- One of the two plates that carry a breaker's power cell; 1,000 a year of this hand.
- Datum: the mount plate's face; heights from the chisel's axis. The plate's inner face is 60 mm from the axis.
- Rear: a lug covers its outer face up to 160 mm, heights −90 to 75.
- Middle: two M16 cross bolts at 309 mm, heights ±63, with a pad 146 mm high inside.
- Front: four M16 bolts centred on 661 mm, 36 mm apart lengthwise and 72 mm in height, through a key 80 x 120 mm on the inner face.
- The cell's top is at height 50.
- Hose adapters at 450 mm start at height −93 and need a spanner.
- Load: 3 kN lengthwise, with hammer vibration.
- Mass: 10 kg at most. Outdoors.

A flat plate 716 mm long would be floppy sideways, so the upper edge is bent inward into a 37 mm flange. It starts at 170 mm, just ahead of the lug, and passes 35 mm above the cell. The sheet is 8 mm S235, laser cut, bent to a 10 mm inside radius and painted.

The plate is deep at the rear, where it is welded to the lug. From 390 mm on, its lower edge rises to about −80, which leaves the hose adapters open to a spanner.

Three slanted slots take out 0.8 kg and bring the plate to about 8.9 kg. Where two slots overlap, some 650 mm² of web remains, so 3 kN makes about 5 MPa.

All six bolt holes are 17.5 mm clearance holes. The laser cuts the front four. The two for the cross bolts are drilled after bending, because the upper one ends 3 mm below the bend.

CAD program (CadQuery, mm):

```python
"""Near side plate."""

import math
import cadquery as cq

SIDE_T = 8
SIDE_R = 10
SIDE_TOP = 93
SIDE_FLANGE = 37
SIDE_REAR, SIDE_FRONT, FLANGE_REAR = 25, 741, 170
SLOT_W, SLOT_ANGLE, SLOTS = 33, 24, [(408, 22, 135), (499, 2, 107), (562, -21, 60)]  # x, z, length
BOLT_HOLE = 17.5
BOLT_X, BOLT_DX, BOLT_DZ, CROSS_X, CROSS_Z = 661, 36, 72, 309, 63
BOLT_PLACES = [(BOLT_X + i * BOLT_DX / 2, j * BOLT_DZ / 2) for i in (-1, 1) for j in (-1, 1)]
CROSS_PLACES = [(CROSS_X, z) for z in (-CROSS_Z, CROSS_Z)]


def side_web():
    top = SIDE_TOP - SIDE_R - SIDE_T
    corners = [((SIDE_REAR, top - 5), 5), ((SIDE_REAR, -166), 5), ((381, -122), 5), ((390, -80), 18),
               ((605, -79), 60), ((SIDE_FRONT, -59), 24), ((SIDE_FRONT, top), 0), ((FLANGE_REAR, top), 0),
               ((FLANGE_REAR, top - 5), 0)]  # outline and corner radii
    web = cq.Workplane("XZ").polyline([c for c, r in corners]).close().extrude(-SIDE_T)
    for (x, z), r in corners[:6]:
        web = web.edges(cq.selectors.NearestToPointSelector((x, SIDE_T / 2, z))).fillet(r)
    for x, z, length in SLOTS:
        slot = (
            cq.Workplane("XZ")
            .pushPoints([(x, z)])
            .slot2D(length + SLOT_W, SLOT_W, SLOT_ANGLE)
            .extrude(-SIDE_T)
        )
        web = web.cut(slot)
    holes = (
        cq.Workplane("XZ")
        .pushPoints(BOLT_PLACES + CROSS_PLACES)
        .circle(BOLT_HOLE / 2)
        .extrude(-SIDE_T)
    )
    return web.cut(holes)


def side_flange():
    """The flange that is bent inward, with its bend."""
    bend = SIDE_R + SIDE_T
    top = SIDE_TOP - bend
    c = math.cos(math.radians(45))
    return (
        cq.Workplane("YZ", origin=(FLANGE_REAR, 0, 0))
        .moveTo(0, top)
        .threePointArc((bend - bend * c, top + bend * c), (bend, SIDE_TOP))
        .lineTo(SIDE_FLANGE, SIDE_TOP)
        .lineTo(SIDE_FLANGE, SIDE_TOP - SIDE_T)
        .lineTo(bend, SIDE_TOP - SIDE_T)
        .threePointArc((bend - SIDE_R * c, top + SIDE_R * c), (SIDE_T, top))
        .close()
        .extrude(SIDE_FRONT - FLANGE_REAR)
        .edges("|Z and >Y")
        .fillet(15)
    )


result = side_web().union(side_flange())
```
